Under a robot's cast base, cables run from a rear channel to the middle and then up through a 108 mm pipe. They need a cover from below that still lets out the water that comes down the pipe. Take the pipe's axis as datum. The seat is a ring from 172 to 192 mm radius, and toward the rear a recess 216 mm wide that ends at 357 mm. Six M6 threads are there: four on a 364 mm circle at 45° to the axes, two at 343 mm to the rear and 92 mm to each side. The seat lies 14 mm above the floor, and screw heads must stay clear of it. There is no load beyond a loose cable bundle. We need 800 a year.

The outline follows the seat: a disc of 194 mm radius with a tail 208 mm wide that ends at 354 mm, 3 mm short of the recess. One laser cut from 1.9 mm DC01 gives the outline and all the holes, with no bend.

The screw holes are 7 mm, a little wide for M6, since the threads lie far apart in a casting. A 6 mm high cap head on the sheet takes 7.9 of the 14 mm, which leaves 6.1 mm to the floor.

Three 16 mm drains lie at 150 mm radius, inside the seat ring, so water leaves before it can stand round the cables. The plate is wet from above and hidden from view, so it is zinc plated.

The part in build123d (millimetres):

```python
"""Bottom plate."""

import math
from build123d import *

CLEAR = {3: 3.4, 4: 4.5, 5: 5.5, 6: 6.6, 8: 9, 10: 11, 12: 13.5, 14: 15.5, 16: 17.5, 20: 22}
SHEET = 1.9
BOTTOM_TAIL = (-354, 208)


def polar(r, degrees):
    return r * math.cos(math.radians(degrees)), r * math.sin(math.radians(degrees))


CUT = Mode.SUBTRACT


def around(place, circle, count, start=0):
    """Places on a bolt circle; count is a number or a list of angles."""
    angles = [start + 360 * k / count for k in range(count)] if isinstance(count, int) else count
    return [place * Pos(*polar(circle / 2, a)) for a in angles]


def grid(place, xs, ys):
    return [place * Pos(x, y) for x in xs for y in ys]


BOTTOM_HOLES = grid(Pos(), (BOTTOM_TAIL[0] + 11,), (-92, 92)) + around(Pos(), 364, 4, 45)

with BuildPart() as piece:
    with BuildSketch() as shape:
        Circle(194)
        Rectangle(-BOTTOM_TAIL[0], BOTTOM_TAIL[1], align=(Align.MAX, Align.CENTER))
        fillet(shape.vertices(), 10)
        with Locations(*BOTTOM_HOLES):
            Circle(CLEAR[6] / 2 + 0.2, mode=CUT)
        with PolarLocations(150, 3):  # drains for what comes down the cable pipe
            Circle(8, mode=CUT)
    extrude(amount=SHEET)

result = piece.part
```
